The upper half of the clamp that holds a crawler's swinging boom is wanted. Datum: the boom's axis, at the middle of the clamp. The boom is an aluminium tube, 50 mm outside with a 4 mm wall, with a 6.1 mm hole in its top, 33 mm forward, that must set its angle. The lower half is 90 mm long; its top face lies 2 mm below the axis and has M8 threads, 17 deep, at 32 mm each side and 22.5 fore and aft. The blasting head at the boom's end pushes up with 245 N, 679 mm forward. When it meets a weld, it also twists the boom with about 60 N m. If it hits a stiffener, 3,490 N pushes it back, 292 mm below the axis: both wheels' peak torque. Grit and rinsing water fall on it. One goes on each of 60 crawlers a year.

The springy push at the head tips the boom with 245 × 0.679 = 166 N m, but a stiffener tips it the other way with 3,490 × 0.292 = 1,019. The clamp resists that over 67.5 mm, from its front edge to the rear screws, so the rear pair takes 15.1 kN, which two M8 hold easily.

A milled block of 6061-T6 is enough, 80 x 90 mm, with 11 mm over the tube. It starts 2 mm above the axis, so a 4 mm split remains and the screws squeeze the tube before the halves can touch.

The screw heads seat 24 mm up, in counterbores 12 deep. M8 x 40 screws then get 14 mm of thread in the lower half and end before its threads do. A 4.5 mm slot opens each counterbore to the side.

Friction holds the 60 N m of twist. A 6 mm dowel, pressed into the cap and sliding into the tube's hole, sets the angle at assembly, so the head stands square to the wall. Two set-ups finish the piece.

The model, in OpenSCAD:

```openscad
// Boom cap.

$fn = 96;
eps = 0.01;

CLEAR = 9;          // M8
COUNTERBORE = 14;   // M8
DOWEL_GRIP = 0.02;

BOOM_D = 50;
SPLIT = 4;
DOWEL_HOLE = 6 - DOWEL_GRIP;
BLOCK_W = 80;
BLOCK_L = 90;
BLOCK_TOP = 36;
BLOCK_SCREW_SEAT = 24;
BLOCK_SLOT = 4.5;
BLOCK_CORNER = 2;
BLOCK_BEVEL = 0.8;
DOWEL_Y = -33;
BLOCK_HOLES = [for (side = [1, -1], y = [-22.5, 22.5]) [side * 32, y]];

module outline() {
    hull() {
        square([BLOCK_W - 2 * BLOCK_CORNER, BLOCK_L], center = true);
        square([BLOCK_W, BLOCK_L - 2 * BLOCK_CORNER], center = true);
    }
}

module block() {
    height = BLOCK_TOP - SPLIT / 2;
    translate([0, 0, SPLIT / 2])
        hull() {
            linear_extrude(height - BLOCK_BEVEL)
                outline();
            linear_extrude(height)
                offset(delta = -BLOCK_BEVEL)
                    outline();
        }
}

module counterbore() {
    cylinder(d = CLEAR, h = BLOCK_TOP + eps);
    translate([0, 0, BLOCK_SCREW_SEAT])
        cylinder(d = COUNTERBORE, h = BLOCK_TOP - BLOCK_SCREW_SEAT + eps);
}

// Its origin lies on the boom's axis.
module boom_cap() {
    difference() {
        block();

        rotate([90, 0, 0])
            cylinder(d = BOOM_D, h = BLOCK_L + 2 * eps, center = true);

        for (p = BLOCK_HOLES) {
            translate(p)
                counterbore();
            // the counterbores open to the sides
            translate([min(p[0], 2 * p[0]), p[1] - BLOCK_SLOT / 2, BLOCK_SCREW_SEAT])
                cube([abs(p[0]), BLOCK_SLOT, BLOCK_TOP - BLOCK_SCREW_SEAT + eps]);
        }

        translate([0, DOWEL_Y, 0])
            cylinder(d = DOWEL_HOLE, h = BLOCK_TOP + eps);
    }
}

boom_cap();
```
